This part connects a plug's earth wire to the steel casing of busbar trunking, by touching both long edges of an outlet 32.8 mm wide; pushed on square, it must touch at least 2.5 mm before the phase contacts, which touch 3.1 mm before the latched position. Measured from the casing's face when latched and from the outlet's middle, it is seated 13.9 mm up on a plastic boss and a rib 25.6 mm long, over a hole for a 2.2 mm screw, and a 2.5 mm² copper wire arrives on top, 6 mm to one side. It reaches down through two plastic slots, whose outer edges are 16.9 mm out at 2 mm above the face, and which narrow to 8.4 mm along the outlet at their floors, 7.9 mm below it; the plug can sit 0.3 mm off centre, and we make 20,000 a year.

Earth has to arrive first and stay pressed on both edges, even with the plug off centre. One strip with two leaves does this: what one leaf loses by a sideways shift, the other gains.

I stamp it from phosphor bronze, 0.6 mm thick and 8 mm wide, and tin it. Bronze is springy and takes a welded wire. Bends have a 1.2 mm inner radius, twice the thickness.

At the casing's face the free leaves measure 34.3 mm over both, so the outlet bends each by about 0.75 mm. A shift of 0.3 mm still leaves 0.45 mm. I estimate 8 N a side, to be tested. At the bend that gives 8 × 14.2 / (8 × 0.6² / 6) ≈ 240 MPa, which spring-hard bronze bears.

The slots' outer edges hold the leaves slightly in, so they start under load. Their tips turn inward by 30° to lead in. They touch 6.3 mm before the latched position, 3.2 mm ahead of the phases. A 2.4 mm hole takes the screw.

The part in FreeCAD (millimetres):

```python
"""Earth spring, drawn upside down: z = 0 is the face that takes the wire, 14.5 above the casing's face in use, and z runs toward the trunking."""

import math

import FreeCAD as App
import Part
from FreeCAD import Vector

EARTH_T, EARTH_W = 0.6, 8
EARTH_LEAF = [(14.9, 88, 1.2), (17.5, 32, 1.2), (2, 0, 0)]  # the outlet's two long edges bend the leaves by 0.75: 8 N each
SMALL_CLEAR = 2.4


def direction(heading):
    """The unit vector in the XZ plane at an angle from x towards z."""
    a = math.radians(heading)
    return Vector(math.cos(a), 0, math.sin(a))


def bent_strip(steps, thickness, width):
    """A strip that starts along x on z = 0 and bends up."""
    half = thickness / 2
    point, heading = Vector(0, -width / 2, half), 0
    start = [point - direction(90) * half, point + direction(90) * half]
    outer, inner = [], []
    for flat, angle, radius in steps:
        end = point + direction(heading) * flat
        normal = direction(heading + 90)
        outer.append(Part.LineSegment(point - normal * half, end - normal * half).toShape())
        inner.append(Part.LineSegment(point + normal * half, end + normal * half).toShape())
        point = end
        if angle:
            centre = point + normal * (radius + half)
            spokes = [direction(heading - 90 + a) for a in (0, angle / 2, angle)]
            outer.append(Part.Arc(*[centre + s * (radius + thickness) for s in spokes]).toShape())
            inner.append(Part.Arc(*[centre + s * radius for s in spokes]).toShape())
            point, heading = centre + spokes[2] * (radius + half), heading + angle
    normal = direction(heading + 90)
    tip = Part.LineSegment(point - normal * half, point + normal * half).toShape()
    root = Part.LineSegment(start[1], start[0]).toShape()
    profile = Part.Wire(outer + [tip] + inner[::-1] + [root])
    return Part.Face(profile).extrude(Vector(0, width, 0))


leaf = bent_strip(EARTH_LEAF, EARTH_T, EARTH_W)
spring = leaf.fuse(leaf.mirror(Vector(0, 0, 0), Vector(1, 0, 0))).removeSplitter()
result = spring.cut(Part.makeCylinder(SMALL_CLEAR / 2, EARTH_T))

Part.show(result)
```
